A camera cradle tilts between the two side tubes of a yoke under our drone. On the left, a motor turns it. We need the part that joins this motor to its tube.

Datum: the tilt axis at the motor's mounting face, with the motor on the inboard side. The motor is 60 mm across and 24 mm long, with four M3 threads on a 44 mm circle, at 45° to the tube. A camera lead must pass through its hollow shaft, 12.6 mm in bore.

The side tube is 12 mm across, runs fore and aft level with the tilt axis, and lies 12 mm inboard of the face. It comes from behind and ends 35 mm short of the axis. A 3.1 mm upright hole crosses it 10 mm from its end.

Cradle and camera weigh 1.5 kg. The bearing on the far side floats, so this side takes all sideways load: about 31 N in a 3 g landing with the yoke rolled 45°. 100 a year.

The motor's face and the tube lie in different planes, so a flat plate won't do. I mill it from 6061-T6 as a 3 mm disc with a thick tail.

The tail is a block 16 mm wide and 23 mm deep. It has a 12.1 mm socket, 19 mm deep, into which the tube is bonded. An M3 bolt through a 3.4 mm cross hole backs up the glue. The block starts 32 mm behind the axis, so it clears the motor by 2 mm.

Sideways load bends the 3 mm neck between disc and block: 31 N × 32 mm = 1.0 N·m on a 16 × 3 mm section is about 41 MPa, a small part of the alloy's strength. Fillets of 4.5 mm ease the corners where the tail's sides meet the disc. The corner between neck and block, where the bending is greatest, stays square: even if that trebles the stress, 124 MPa is less than half the alloy's yield strength of about 276 MPa.

The disc matches the motor's 60 mm. Its four spokes, 10 mm wide, lie on the screws' diagonals, and the windows between them save weight. The centre hole is 12.6 mm, in line with the hollow shaft.

The part in CadQuery (millimetres):

```python
"""Tilt motor mount."""

import math
import cadquery as cq

CLEAR = {2.5: 2.9, 3: 3.4}
sin = lambda degrees: math.sin(math.radians(degrees))
cos = lambda degrees: math.cos(math.radians(degrees))
polar = lambda r, angle: (r * cos(angle), r * sin(angle))
square = lambda r: [polar(r, 45 + 90 * k) for k in range(4)]
RAIL_D = 12
GIMBAL_D = 60
GIMBAL_H = 24
GIMBAL_BORE = 12.6
GIMBAL_HOLES = square(22)
CARRIER_T = 3
YOKE_W = 184
FITTING = 16
SOCKET_L = 19
BOLT_FROM = 10
SOCKET_PLAY = 0.1
MOUNT_TAIL = (-54, -32)
CRADLE_W = 140
CRADLE_T = 3
TILT_SPACER = (30, GIMBAL_BORE, 7)
TILT_FACE = -CRADLE_W / 2 - CRADLE_T - TILT_SPACER[2]


def block(x0, x1, y0, y1, z0, z1):
    return cq.Workplane("XY").box(x1 - x0, y1 - y0, z1 - z0, centered=False).translate((x0, y0, z0))


def sector(r0, r1, angle, spoke, radius, depth):
    """The window between two spokes of that width, which lie that angle apart about +x."""
    a0, a1 = [angle / 2 - math.degrees(math.asin(spoke / 2 / r)) for r in (r0, r1)]
    return (
        cq.Workplane("XY")
        .moveTo(*polar(r0, -a0))
        .lineTo(*polar(r1, -a1))
        .threePointArc((r1, 0), polar(r1, a1))
        .lineTo(*polar(r0, a0))
        .threePointArc((r0, 0), polar(r0, -a0))
        .close()
        .extrude(-depth)
        .edges("|Z")
        .fillet(radius)
    )


MOUNT_BOLT = MOUNT_TAIL[0] + SOCKET_L - BOLT_FROM


def tilt_mount(d, low, high, tube_z):
    """A disc about the tilt axis (z), and a tail toward -x with the socket for a side tube."""
    w, (end, root) = FITTING / 2, MOUNT_TAIL
    corner = -math.sqrt((d / 2) ** 2 - w**2)  # where the tail meets the disc
    socket = (
        cq.Workplane("YZ", origin=(end, 0, tube_z))
        .circle((RAIL_D + SOCKET_PLAY) / 2)
        .extrude(SOCKET_L)
    )
    bolt = (
        cq.Workplane("XZ", origin=(MOUNT_BOLT, 0, tube_z))
        .circle(CLEAR[3] / 2)
        .extrude(w, both=True)
    )
    return (
        cq.Workplane("XY", origin=(0, 0, low))
        .circle(d / 2)
        .extrude(high - low)
        .union(block(end, 0, -w, w, low, high))
        .edges("|Z")
        .edges(cq.selectors.BoxSelector((corner - 1, -w - 1, low), (corner + 1, w + 1, high)))
        .fillet(4.5)
        .union(block(end, root, -w, w, low, tube_z + w))
        .cut(socket)
        .cut(bolt)
    )


MOUNT_TUBE_Z = GIMBAL_H - TILT_FACE - YOKE_W / 2

mount = tilt_mount(GIMBAL_D, -CARRIER_T, 0, MOUNT_TUBE_Z)
mount = mount.cut(cq.Workplane("XY").circle(GIMBAL_BORE / 2).extrude(-CARRIER_T))
window = sector(13, 25, 90, 10, 3, CARRIER_T)
for k in range(4):
    mount = mount.cut(window.rotate((0, 0, 0), (0, 0, 1), 90 * k))
mount = mount.cut(
    cq.Workplane("XY").pushPoints(GIMBAL_HOLES).circle(CLEAR[3] / 2).extrude(-CARRIER_T)
)

result = mount
```
